- Holds a 5 mm rod antenna upright at the centre of a satellite's top. The rod stands 500 mm above the skin.
- Datum: the skin's outer face, on the axis. The skin is 3 mm thick with a 16.5 mm hole.
- A thin M16 × 1.5 nut, 8 mm high, is available under the skin.
- The rod sits in an insulator with a stem 8.9 mm across and 33 mm long, below a shoulder 26 mm across. An insulating washer, 16 mm across, closes the lower end. The rod's own nuts pull the two together.
- Sideways load at launch: 7.6 N at 250 mm above the skin.
- Three a year.

Everything here is round and on one axis, so the foot is turned from 6061-T6 bar in one piece.

The total length is 34 mm, 1 mm more than the insulator's stem, so the rod's nuts clamp the foot and not the stem. The bore is 9 mm. Above the skin a 28 mm body, 20 mm high, carries the insulator's 26 mm shoulder. A 42 mm flange, 2 mm thick, spreads the bending over the thin skin.

Below, 14 mm of M16 spigot passes the 3 mm skin and the 8 mm nut with 3 mm to spare. The first 3 mm is relieved to 13.6 mm, so the flange seats fully. That neck is the weakest section: 7.6 N × 250 mm over 200 mm³ is 9.5 MPa, before the nut's preload.

The model, in FreeCAD:

```python
"""Whip foot."""

import FreeCAD as App
import Part
from FreeCAD import Vector

TOP_T = 3
FOOT_FLANGE, FOOT_BODY, FOOT_THREAD, FOOT_BORE = (42, 2), (28, 20), (16, 14), 9


def section(*points):
    """The half section of a turned piece, as (radius, height)."""
    corners = [Vector(r, 0, z) for r, z in points]
    return Part.Face(Part.makePolygon(corners + corners[:1]))


def make_whip_foot():
    (flange_d, flange_h), (body_d, body_h), (thread, length) = FOOT_FLANGE, FOOT_BODY, FOOT_THREAD
    return section(
        (FOOT_BORE / 2, -length), (thread / 2 - 1, -length), (thread / 2, 1 - length), (thread / 2, -TOP_T), (thread / 2 - 1.2, -TOP_T), (thread / 2 - 1.2, 0),
        (flange_d / 2, 0), (flange_d / 2, flange_h), (body_d / 2, flange_h), (body_d / 2, body_h - 1), (body_d / 2 - 1, body_h), (FOOT_BORE / 2, body_h)
    ).revolve(Vector(0, 0, 0), Vector(0, 0, 1), 360)


result = make_whip_foot()
Part.show(result)
```
